A pool cleaner walks by pressing leaning feet against the floor, and this is the leg of a rear one, without its soft sole. It swings 14° on a 6 mm pin between two bosses 22.6 mm apart. With x to the rear and y up from the pin, the sole reaches the floor at y = −43 and slides on sideways over two dovetails, 2.2 mm wide at the neck, 4.6 mm at the head and 2.3 mm high, rooted at (−0.3, −28.8) and (11.5, −36.7) and pointing at 211° and 264°. A coil spring, 7 mm outside and 6 mm inside, bears at (13.8, −8) along a line 30° above x and returns the leg with about 1 N. A stalled turbine can press it down with 40 N; it works outdoors in gritty pool water, five strokes a second, and 40,000 are needed a year.

The leg swings on a steel pin millions of times in water, under little load: the tapered bore bears at first on some 3 mm in its middle, and 40 N on 6 x 3 mm is 2.2 MPa, far below the 30 MPa or so at which PP yields. PP is tough, light and unharmed by pool chemicals, so I mould it in that, in a UV-stabilised grade, since sunlight makes plain PP brittle.

It is 22 mm wide, which leaves 0.3 mm beside each boss. A solid leg would sink and cool slowly. Instead, a 2.5 mm web stands in the middle, with 2 mm walls round the edge and a cross rib on both sides. The tool parts in the web, and both halves draw freely.

The pin's bore narrows toward the middle, from 6.4 to 6.2 mm, so the pin runs free and the core pins come out. A small tongue, 4.8 x 2.6 mm, enters the spring and keeps it on its seat.

Each dovetail has a 0.7 mm barb on its crest, in the middle of its length. The sole rides up its ramp and drops over the square end, so walking does not work it off sideways.

CAD program (build123d, mm):

```python
"""Rear foot."""

import functools
import math
from build123d import *

WALL = 2.5
THIN = 2.0
DRAFT = 0.7
PIN_DRAFT = 0.6
PIN_D = 6
FOOT_HALF = 11
NOSE_HALF = 15
LEG = [(-3.5, -23.5, 0.6), (4, -36, 8), (31.5, -38.7, 9.5), (3, 10.8, 7)]
NOSE = [(-12.4, 17, 0.6), (-27.2, 7, 14.5), (-7, -25.5, 0.6), (-3.5, -23.5, 0.6), (-21.4, 5.4, 11), (-10, 13.6, 0.6)]
SOLE_KEYS = [(-0.3, -28.8, 211), (11.5, -36.7, 264)]  # root and direction
SOLE_BARB = 0.7
SPRING_SEAT, SPRING_ANGLE = (13.8, -8), 30


def polar(radius, angle, centre=(0, 0)):
    return (centre[0] + radius * math.cos(math.radians(angle)), centre[1] + radius * math.sin(math.radians(angle)))


def heading(a, b):
    return math.degrees(math.atan2(b[1] - a[1], b[0] - a[0]))


def placed(corners, at=(0, 0), angle=0):
    """The corners turned about the origin, then moved."""
    return [(*polar(math.hypot(c[0], c[1]), heading((0, 0), c) + angle, at), *c[2:]) for c in corners]


def rect(x0, y0, x1, y1, radius=0):
    return [(x0, y0, radius), (x1, y0, radius), (x1, y1, radius), (x0, y1, radius)]


def bar(a, b, width, radius=0):
    return placed(rect(0, -width / 2, math.dist(a, b), width / 2, radius), a, heading(a, b))


def outline(corners, inset=0.0):
    """A sketch through corners (x, y, radius), drawn in by inset."""
    points = [Vector(c[0], c[1]) for c in corners]
    hand = math.copysign(1, sum(a.cross(b).Z for a, b in zip(points, points[1:] + points[:1])))
    turns = []
    for k, corner in enumerate(corners):
        come, go = (points[k] - points[k - 1]).normalized(), (points[(k + 1) % len(points)] - points[k]).normalized()
        turn = math.atan2(come.cross(go).Z, come.dot(go))
        tip = points[k] + Vector(0, 0, hand).cross(come + go) * (inset / (1 + come.dot(go)))
        radius = max(corner[2] - inset * hand * math.copysign(1, turn), 0.2) if corner[2:] and corner[2] else 0
        leg = radius * math.tan(abs(turn) / 2)
        turns.append((tip - come * leg, tip + (go - come).normalized() * (radius / math.cos(turn / 2) - radius), tip + go * leg) if radius else (tip,))
    edges = []
    for k, turn in enumerate(turns):
        edges += [Edge.make_three_point_arc(*turn)] if len(turn) == 3 else []
        edges.append(Edge.make_line(turn[-1], turns[(k + 1) % len(turns)][0]))
    return Face(Wire(edges))


def slope(height, draft=DRAFT):
    return abs(height) * math.tan(math.radians(draft))


def block(corners, z0, z1, inset=0.0, draft=DRAFT, edge=0, plane=Plane.XY):
    """An outline raised from z0 to z1, narrowing by its draft; edge rounds the far end."""
    solid = Solid.make_loft([(Pos(0, 0, z) * outline(corners, inset + slope(z - z0, draft))).outer_wire() for z in (z0, z1)], ruled=True)
    if edge:
        solid = solid.fillet(edge, solid.faces().sort_by(Axis.Z)[-1 if z1 > z0 else 0].edges())
    return plane.location * solid


def post(at, d, z0, z1, draft=DRAFT, edge=0, plane=Plane.XY):
    """A round boss or core pin, d across at z0, narrowing toward z1."""
    seat = Plane((at[0], at[1], z0), x_dir=(1, 0, 0), z_dir=(0, 0, z1 - z0))
    height = abs(z1 - z0)
    solid = Solid.make_cone(d / 2, d / 2 - slope(height, draft), height, seat) if draft else Solid.make_cylinder(d / 2, height, seat)
    if edge:
        solid = solid.fillet(edge, solid.faces().sort_by(Axis.Z)[-1 if z1 > z0 else 0].edges())
    return plane.location * solid


def cut(*tools):
    """Takes the tools out of the part that is being built."""
    add(list(tools), mode=Mode.SUBTRACT)


ACROSS = Plane.XZ  # a sketch in x and z, raised toward -y


def spring_frame(pin, corners):
    """Corners drawn along a foot spring's axis, from its seat on the foot."""
    return placed(corners, (pin[0] + SPRING_SEAT[0], pin[1] + SPRING_SEAT[1]), SPRING_ANGLE)


def sole_key(x, y, angle, grown=0.0):
    """A dovetail on the carrier, onto which the sole slides."""
    return placed([(-1, -1.1 - grown), (0.5, -1.1 - grown), (2.3 + grown, -2.3 - grown, 0.5), (2.3 + grown, 2.3 + grown, 0.5), (0.5, 1.1 + grown), (-1, 1.1 + grown)], (x, y), angle)


def sole_barb(x, y, angle, grown=0.0):
    """A ramp on the crest of a dovetail, whose square end drops into a pocket of the sole."""
    root, crest = 1.5, 2.3 + SOLE_BARB
    ramp = [(root, -grown), (crest, -grown), (crest, 1 + grown), (root + 0.5, 5 + grown), (root, 5 + grown)]
    return Pos(x, y) * Rot(0, 0, angle) * block(ramp, -1.5 - grown, 1.5 + grown, draft=0, plane=ACROSS)


def foot_carrier(front):
    """A pocketed leg with a middle web. The front one has a wide nose, which is the cleaner's bumper."""
    plain = LEG[1:] + [(-17.6, 0, 7)]
    with BuildPart() as half:
        add(block(LEG + [(-7.2, 9.8, 0.6), (-11.2, 15.2), (-25, 6.3, 13), (-5.6, -23.2)] if front else plain, 0, FOOT_HALF))
        cut(block(plain, FOOT_HALF + 1, WALL / 2, inset=THIN))
        if front:
            cut(block([(-5.5, 4), (-13.5, 13.5), (-24.5, 6, 12), (-7, -21), (0, -17)], FOOT_HALF + 1, WALL / 2))
            add(block(NOSE, 0, NOSE_HALF))
        add([post((0, 0), 9.6, 0, FOOT_HALF), block(bar((-4.2, -20.5), (15.5, -13.5), THIN), 0, FOOT_HALF - 1)])
        add([block(sole_key(*key), 0, FOOT_HALF) for key in SOLE_KEYS])
        add(block(spring_frame((0, 0), rect(-1, -2.4, 4, 2.4, 0.8)), 0, 1.3, draft=0))
        cut(post((0, 0), PIN_D + 0.44, FOOT_HALF, 0, PIN_DRAFT))
        mirror(about=Plane.XY)
        add([sole_barb(*key) for key in SOLE_KEYS])
    return half.part


@functools.cache
def make_rear_foot():
    return foot_carrier(False)


result = make_rear_foot()
```
